A motion platform's base stands on a ship's steel deck, and at six points an M16 bolt must tie its frame straight down to that deck. We need the post that fills the gap at each point: the underside of the base plate lies 154 mm above the deck, and the bolt's tip reaches 18 mm below that underside. The bolt is tightened to 66 kN. Because the base is welded, the bolt line may fall up to 10 mm from where the post was set. The posts stay on the deck in salt spray when the platform is lifted off. Sixty are needed a year.

The post has to accept a bolt whose exact place is known only once the base lies on it. So it is solid: a 154 mm length sawn from 60 mm round S235, which welds to the deck all round.

Drilling and tapping come last, with the base laid on as the jig. With the thread 10 mm off centre there are still 12 mm of steel beside it. A tube with a welded nut would allow no such shift.

The M16 thread is 28 mm deep, 10 mm more than the bolt reaches, so the bolt clamps before it bottoms. The hole is blind, so water cannot run through to the deck. But it opens upward, and with the platform off, salt water would stand in a bare thread and rust it. So each post comes with a stainless M16 x 20 screw and a sealing washer. Whenever the platform is lifted off, the thread is greased and shut with them; they come out before the base is set down again, as the screw's head stands in its way. The grease is then washed out with solvent, as the bolt goes in with threadlocker, which does not hold on grease. Over 18 mm of engagement, 66 kN shears the thread at roughly 90 MPa, which S235 bears. Paint follows the welding.

The model, in CadQuery:

```python
"""Frame stool, drawn lying along X: the deck is at X = 0, the underside of the base plate at X = 154."""

import cadquery as cq

PITCH_OF = {16: 2}  # ISO 261 coarse

ADAPTOR_Z = 160
ADAPTOR_T = 6
SKIRT_H = ADAPTOR_Z - ADAPTOR_T
STOOL_BAR = 60
FRAME_STOOL_THREAD = (16, 28)  # six of these stools take the frame's bolts straight to the deck; with the platform off, a screw on a sealing washer shuts each greased thread

d, depth = FRAME_STOOL_THREAD
pitch = PITCH_OF[d]
drilled = depth + 3 * pitch

result = (
    cq.Workplane("YZ")
    .circle(STOOL_BAR / 2)
    .extrude(SKIRT_H)  # welded to the ship's deck
    .faces(">X")
    .workplane()
    .cboreHole(d - pitch, d, depth, drilled)
)
```
